Needed: 1200 a year of the pin inside a hand latch. The latch locks sliding arms and pad brackets of a vacuum lifter to steel tubes. Heights count from the seat of the latch body's hexagon, up positive.

- Body: bore 12 from -22 up to a roof at +5; the roof has a hole of 8.2 and ends at +8.
- Spring: 11.5 outside, wire 1, free length 28. It sits under the roof, is 21 long when locked, and pushes the pin down.
- Tube to lock on: top face at -25, wall 5 or 10, holes 11 or 13. The pin stands 7 deep in them.
- Knob: M6 thread 14 deep, resting on the body at +8 when locked. The operator pulls it up by 10, where the pin must stop by itself.
- Side force up to 300 N; no vertical load.
- Light grease, dusty air.

Every diameter on this pin has one job, so it is a plain turned piece, in C45 with zinc plating.

From below come a nose of 10 with a 1 mm chamfer to find the hole, then a guide of 11.9 that runs in the 12 bore. The spring rests on the guide's shoulder at -16. A pilot of 9.2 keeps its coils, 9.5 inside, centred.

The pilot is 11 long and ends at -5, so it meets the roof after exactly 10 of lift. That clears the tube by 3 and stops the spring at 11 long. The 8 mm stem passes the roof and ends in a shoulder at +8, against which the knob is tightened on an M6 thread with a relief groove.

A side force of 300 N acts about 6.5 below the guide: 1950 N·mm / 98 mm³ = 20 MPa.

CAD program (FreeCAD, mm):

```python
"""Latch pin. Nose, guide, spring pilot whose end stops the lift, and the stem on whose shoulder the knob is tightened."""

from math import ceil
import FreeCAD as App
import Part
from FreeCAD import Vector

M6 = (6, 1)
LATCH_HEX = 8
LATCH_TIP = 10
LATCH_LIFT = 10
LATCH_PIN, LATCH_NOSE, LATCH_ROOF, LATCH_SPRING = 12, 16, 5, 21
LATCH_PILOT = 9.2
LATCH_STEM = 8
KNOB_STUD = 12


def half_section(*points):
    """The outline (r, z) of a turned piece."""
    outline = [Vector(r, 0, z) for r, z in points]
    return Part.Face(Part.makePolygon(outline + outline[:1]))


def relief(thread):
    """Diameter and width of the groove in which an outside thread ends, after DIN 76."""
    d, pitch = thread
    return round(d - 1.6 * pitch, 1), max(3, ceil(2 * pitch))


def threaded_end(thread, shoulder, tip):
    """The outline (r, z) of a stud from its shoulder to its tip: relief, thread and chamfer."""
    (neck, width), r, out = relief(thread), thread[0] / 2, 1 if tip > shoulder else -1
    return [(neck / 2, shoulder), (neck / 2, shoulder + out * width), (r, shoulder + out * width), (r, tip - out * (r - neck / 2)), (neck / 2, tip)]


nose, guide, pilot, stem = LATCH_TIP / 2, LATCH_PIN / 2 - 0.05, LATCH_PILOT / 2, LATCH_STEM / 2
seat, stop, top = LATCH_ROOF - LATCH_SPRING, LATCH_ROOF - LATCH_LIFT, LATCH_HEX + KNOB_STUD
tip = seat - LATCH_NOSE
section = half_section((0, tip), (nose - 1, tip), (nose, tip + 1), (nose, tip + LATCH_LIFT), (guide, tip + LATCH_LIFT), (guide, seat),
                       (pilot, seat), (pilot, stop), (stem, stop), (stem, LATCH_HEX), *threaded_end(M6, LATCH_HEX, top), (0, top))
pin = section.revolve(Vector(0, 0, 0), Vector(0, 0, 1), 360)

result = pin
Part.show(result)
```
